A robot's ABS skirt comes in a front and a rear half that meet at the sides. The front half needs a foot on each side to hold it to the steel chassis. Origin: the robot's axis; x outward, y to the rear, seam at y = 0.

- The chassis top is flat, with M4 threads at (250, 12) and (250, 30).
- The front half's inner face is at x = 275 at the seam, curving in to about 271.5 at y = −40. The foot is joined to it permanently, with no mark outside.
- The rear half mirrors that curve. It must slide on and off past the foot.
- The screws are driven from above, with the rear half off.
- The tyre's outer face is at x = 231; keep 5 clear.
- A suitcase hits the skirt with 100 N.

Two per robot, 2,000 a year; the sides are mirror images.

Bonding leaves no mark, and it is most reliable between like plastics, so the lug is ABS too. It is cut from 10 mm sheet; one flat shape, turned over, serves both sides.

The lug is 80 mm long, half on each side of the seam. The front 40 mm follows the skirt's inner curve with only a glue gap. That gives 40 × 10 = 400 mm² of bond, so 100 N level with the foot is 0.25 MPa on average. A hit higher up also pries at the bond. The skirt's 3 mm wall yields at about 40 MPa, so it can pass on up to 40 × (3/10)² = 3.6 MPa to the bond's edge. Acrylic adhesive holds ABS at about 7 MPa, but that is in shear, and prying is harder on it. So push a bonded sample with 100 N, high on the wall beside the seam, before the series.

The rear 40 mm carries both 4.5 mm screw holes. They lie behind the seam, where a driver reaches them once the rear half is off. Here the curve stands 0.6 mm inside the skirt, so the rear half slides past.

The straight inner edge is at x = 241, 10 mm from the tyre.

The part in build123d (millimetres):

```python
"""Skirt lug. Bonded into the front half."""

import math
from bisect import bisect
from functools import cache
from itertools import accumulate
from build123d import *

SIDES = (1, -1)
CLEAR = {3: 3.4, 4: 4.5, 5: 5.5, 6: 6.6, 8: 9}  # clearance holes by screw


def pairs(*points):
    """Each point and its twin across x = 0."""
    return [(side * x, *rest) for x, *rest in points for side in SIDES]


CHASSIS_Z = 52
CHASSIS_T = 8
CHASSIS_TOP = CHASSIS_Z + CHASSIS_T
SKIRT = ((40, 278, -279, 280, 2.04, 2.04, 0), (85, 278, -279, 280, 2.04, 2.04, 0), (135, 269, -274, 268, 2.07, 2.04, 0), (220, 241, -262, 235, 2.2, 2.04, 0),
         (360, 204, -250, 185, 2.4, 2.04, 0), (500, 181, -236, 146, 2.55, 2.04, 0), (640, 164, -218, 118, 2.65, 2.1, 0), (800, 149, -192, 95, 2.65, 2.2, 0))
SKIRT_WALL = 3
SKIRT_DRAFT = 1.3
GLUE = 0.1
LUG_T, LUG_X, LUG_HALF, LUG_PLAY, LUG_SCREWS = 10, 241, 40, 0.6, pairs((250, 12), (250, 30))
UPRIGHT = Plane((0, 0, 0), x_dir=(0, 0, 1), z_dir=(0, 1, 0))  # rows: z, half width, front y, rear y, fullness front, rear, y of the widest line


def row_at(rows, x):
    """The row at x, on a curve that passes through the given rows and never overshoots them."""
    rates = [[(v - u) / (b[0] - a[0]) for u, v in zip(a, b)] for a, b in zip(rows, rows[1:])]
    slopes = [rates[0], *([2 * p * q / (p + q) if p * q > 0 else 0 for p, q in zip(a, b)] for a, b in zip(rates, rates[1:])), rates[-1]]
    k = min(max(bisect([r[0] for r in rows], x) - 1, 0), len(rows) - 2)
    h = rows[k + 1][0] - rows[k][0]
    t = (x - rows[k][0]) / h
    return [(1 + 2 * t) * (1 - t) ** 2 * a + t * (1 - t) ** 2 * h * p + t * t * (3 - 2 * t) * b + t * t * (t - 1) * h * q for a, b, p, q in zip(rows[k], rows[k + 1], slopes[k], slopes[k + 1])]


def laid(rows, wall, ends):
    """Rows at even steps, a wall further in. ends: the depths over which the first and last end close round; an open room runs 1 past its end."""
    first, last = rows[0][0] + (wall if ends[0] else -bool(wall)), rows[-1][0] - (wall if ends[1] else -bool(wall))
    fine = []
    for k in range(301):
        x = first + (last - first) * (1 - math.cos(math.pi * k / 300)) / 2
        row, on = row_at(rows, x), row_at(rows, x + 0.1)
        half, low, high = (row[i] - way * wall * math.hypot(1, (on[i] - row[i]) / 0.1) for i, way in ((1, 1), (2, -1), (3, 1)))
        into = max([0, *(1 - s / (depth - wall) for s, depth in zip((x - first, last - x), ends) if depth)])
        f, mid = math.sqrt(1 - 0.99 * into**2), row[6]
        fine.append((x, half * f, mid + (low - mid) * f, mid + (high - mid) * f, *row[4:]))
    run = [0, *accumulate(math.hypot(b[0] - a[0], max(abs(v - u) for u, v in zip(a[1:4], b[1:4]))) for a, b in zip(fine, fine[1:]))]
    count = 30 if any(ends) else 18
    spots = [(min(bisect(run, s := run[-1] * k / count) - 1, 299), s) for k in range(count + 1)]
    return [[u + (v - u) * (s - run[i]) / (run[i + 1] - run[i]) for u, v in zip(fine[i], fine[i + 1])] for i, s in spots]


def section(x, half, low, high, n_low, n_high, mid, slope, side):
    """The outline across a body. Fullness 2 is an ellipse, 3 nearly square; both halves lean in from mid by slope, the draft."""
    edges = []
    for rise, n in ((high - mid, n_high), (low - mid, n_low)):
        lean = min(slope * abs(rise), 0.6 * half)
        turns = [k * math.pi / 400 for k in range(401)]
        ups = [math.sin(t) ** (2 / n) if 0 < k < 400 else 0 for k, t in enumerate(turns)]
        fine = [Vector(x, (half - lean * r) * math.copysign(abs(math.cos(t)) ** (2 / n), math.cos(t)), mid + rise * r) for t, r in zip(turns, ups)]
        run = [0, *accumulate((b - a).length for a, b in zip(fine, fine[1:]))]
        spots = [(bisect(run, s := run[-1] * k / 12) - 1, s) for k in range(1, 12)]
        points = [fine[0], *(fine[i] + (fine[i + 1] - fine[i]) * ((s - run[i]) / (run[i + 1] - run[i])) for i, s in spots), fine[-1]]
        ways = [Vector(0, -lean, way * rise).normalized() * (run[-1] / 12) for way in (1, -1)]
        edges.append(Edge.make_spline(points, ways, parameters=list(range(13)), scale=False))
    return Wire([edges[side < 0], Edge.make_line((x, -half, mid), (x, half, mid))] if side else edges)


@cache
def body(rows, at, wall=0.0, side=0, ends=(0, 0), draft=0.0):
    """A smooth solid through rows, or with wall the room in it. side 1 or -1: only what lies above or below the widest line."""
    slope = math.tan(math.radians(draft))
    return Solid.make_loft([at * section(*r[:6], r[6] - side * (wall > 0), slope, side) for r in laid(rows, wall, ends)])


def leaving(solid, start, way=(1, 0, 0)):
    """Where a line from start along way last leaves the solid, and the normal there."""
    return max((hit for face in solid.faces() for hit in face.find_intersection_points(Axis(start, way))), key=lambda hit: hit[0].dot(Vector(way)))


def hole_pattern(*groups):
    """Takes round holes out of the open sketch: (diameter, places), ... A hole at a screw's own diameter is tapped."""
    for d, places in groups:
        with Locations(*places):
            Circle(d / 2, mode=Mode.SUBTRACT)


def skirt_body(wall=0.0, side=0):
    return body(SKIRT, UPRIGHT, wall, side, draft=SKIRT_DRAFT)


front, rear = ([(leaving(skirt_body(SKIRT_WALL, side), (0, side * y, CHASSIS_TOP + LUG_T))[0].X - (LUG_PLAY if side > 0 else GLUE / 2), side * y) for y in (1, LUG_HALF / 2, LUG_HALF)] for side in (-1, 1))
with BuildPart() as lug:
    with BuildSketch():
        with BuildLine():
            ThreePointArc(*front)
            ThreePointArc(*rear)
            Line(front[0], rear[0])
            Polyline(rear[2], (LUG_X, LUG_HALF), (LUG_X, -LUG_HALF), front[2])
        make_face()
        hole_pattern((CLEAR[4], [at for at in LUG_SCREWS if at[0] > 0]))
    extrude(amount=LUG_T)

result = lug.part
```
